A control head with mains parts inside needs its right side closed.

Datum: middle of the head's underside; x right, y to the rear, z up.

- Base wall: outer face at x = 55.5, top edge at z = 50; screw hole at y = -44, z = 42, for an M3 screw that also holds the hood.
- Back plate: bare stainless steel, earthed; outer face at y = 64, side edge at x = 54.3, z = 30 to 203; M3 threads at x = 48.5, z = 56 and 186.
- Hood: its skirt runs up the front and along the top, reaching 11 mm in from the hood's outline. Its inner face is at x = 57 at the skirt's edge and draws in at 8° from there, to x = 56.7 at 9 mm from the outline. That outline is an arc of 1,200 mm radius through y = -67, z = 94, leaning back 6° there. It turns on a 14 mm radius into a roof at z = 207, rising 2° to the rear.
- No opening towards the mains parts.
- Splashes, detergent, ethanol.
- 2,000 a year.

Three neighbours meet this panel, and it has to overlap each of them so that no gap opens towards the mains.

One fold is enough: a side sheet at x = 55.5 to 56.5 and a 14 mm flange that laps the back plate. It is 1 mm galvanised steel, laser-cut, folded and powder-coated. Laser cutting follows the hood's curve without a tool. A hand can touch this panel, so it must be earthed, and its earth comes through the back plate. Powder coat would insulate it there, and a loose live wire could then make the panel live: the flange's whole inner face is masked before coating, so that the two screws clamp bare zinc to the back plate.

The front and top edges lie 9 mm inside the hood's outline, so they tuck 2 mm under the skirt. That hides the cut edge and sheds splashes. Below, the sheet overlaps the base wall by at least 13 mm; its lower edge slopes and has a small step.

Three 3.4 mm holes take the screws, one at the side and two in the flange. The flange and its fold run up to the side sheet's top edge, at z = 201.4, which is 1.6 mm below the back plate's top. If they stopped at z = 197, a slit 1.2 mm wide and 4.4 mm high would stay open between the side sheet and the back plate's edge, towards the mains parts. There are no vents.

The model, in build123d:

```python
"""Right cover."""

from build123d import *

SHEET = 1.0
CLEAR = {3: 3.4, 4: 4.5}
BASE_X = 55.5
BASE_REAR = 63
REAR_TOP = 203
COVER_Z, COVER_STEP, COVER_FLANGE = 30, (3, 37), 14
SIDE_SCREW = (-44, 42)
COVER_SCREW_X, COVER_SCREW_ZS = 48.5, (56, 186)
HOOD_W = 120
HOOD_SKIRT = 11
FACE_R, FACE_TILT, BROW_TILT, BROW_R, CAP_RISE = 1200, 6, 10.9, 14, 2
FACE = Plane(Pos(0, -67, 94) * Rot(90 - FACE_TILT, 0, 0))
RIGHT = (1, 0, 0)
BACK = (0, 1, 0)
FRONT = (0, -1, 0)


def strip(points, t, radii={}):
    """Section of a folded sheet: one face runs through the points and the metal lies to its left.
    Inside radii are one thickness, except at the corners named in radii."""
    face = [Vector(p) for p in points]
    left = [(b - a).normalized().rotate(Axis.Z, 90) for a, b in zip(face, face[1:])]
    back = [p + (a + b) * (t / (1 + a.dot(b))) for p, a, b in zip(face, [left[0], *left], [*left, left[-1]])]
    with BuildSketch() as section:
        Polygon(*face, *back[::-1], align=None)
        for k in range(1, len(face) - 1):
            inside, outside = (back[k], face[k]) if left[k - 1].cross(left[k]).Z > 0 else (face[k], back[k])
            fillet(section.vertices().sort_by_distance(inside)[0], radii.get(k, t))
            fillet(section.vertices().sort_by_distance(outside)[0], radii.get(k, t) + t)
    return section.sketch


def facing(at, way):
    """The place of a part whose z axis points that way."""
    return Plane(at, z_dir=way).location


def hood_line(depth):
    """The hood's side outline, that far under its skin: up the fascia, round the brow and back along the cap."""
    centre = FACE.origin - FACE.z_dir * FACE_R
    out = lambda tilt: Vector(FRONT).rotate(Axis.X, -tilt)
    brow = centre + out(BROW_TILT) * (FACE_R - BROW_R)
    with BuildLine() as line:
        ThreePointArc(*[centre + out(tilt) * (FACE_R - depth) for tilt in (2.5, FACE_TILT, BROW_TILT)])
        corner = ThreePointArc(*[brow + out(tilt) * (BROW_R - depth) for tilt in (BROW_TILT, 45, 90 - CAP_RISE)])
        Line(corner @ 1, corner @ 1 + (corner % 1) * 135)
    return line.wire()


def under_hood(depth, half_width):
    """All that lies behind and below that outline."""
    line = hood_line(depth)
    corner = (0, (line @ 1).Y, (line @ 0).Z)
    with BuildPart() as room:
        side = Face(Wire([*line.edges(), Edge.make_line(line @ 1, corner), Edge.make_line(corner, line @ 0)]))
        extrude(side, amount=half_width, both=True)
    return room.part


x, y = BASE_X + SHEET, BASE_REAR + 2 * SHEET
with BuildPart() as cover:
    with BuildSketch(Plane.XY.offset(COVER_Z)):
        add(strip([(x, -80), (x, y), (x - COVER_FLANGE, y)], SHEET))  # the flange's inner face is masked from the powder coat: it earths the cover
    extrude(amount=REAR_TOP - COVER_Z)
    add(under_hood(HOOD_SKIRT - 2, HOOD_W), mode=Mode.INTERSECT)  # tucks under the hood's skirt
    with BuildSketch(Plane.YZ):
        Polygon((-80, COVER_Z), (COVER_STEP[0] + 3, COVER_Z), COVER_STEP, align=None)
    extrude(amount=HOOD_W, mode=Mode.SUBTRACT)
    with Locations(facing((x, *SIDE_SCREW), RIGHT), *[facing((COVER_SCREW_X, y, z), BACK) for z in COVER_SCREW_ZS]):
        Hole(CLEAR[3] / 2, SHEET)

result = cover.part
```
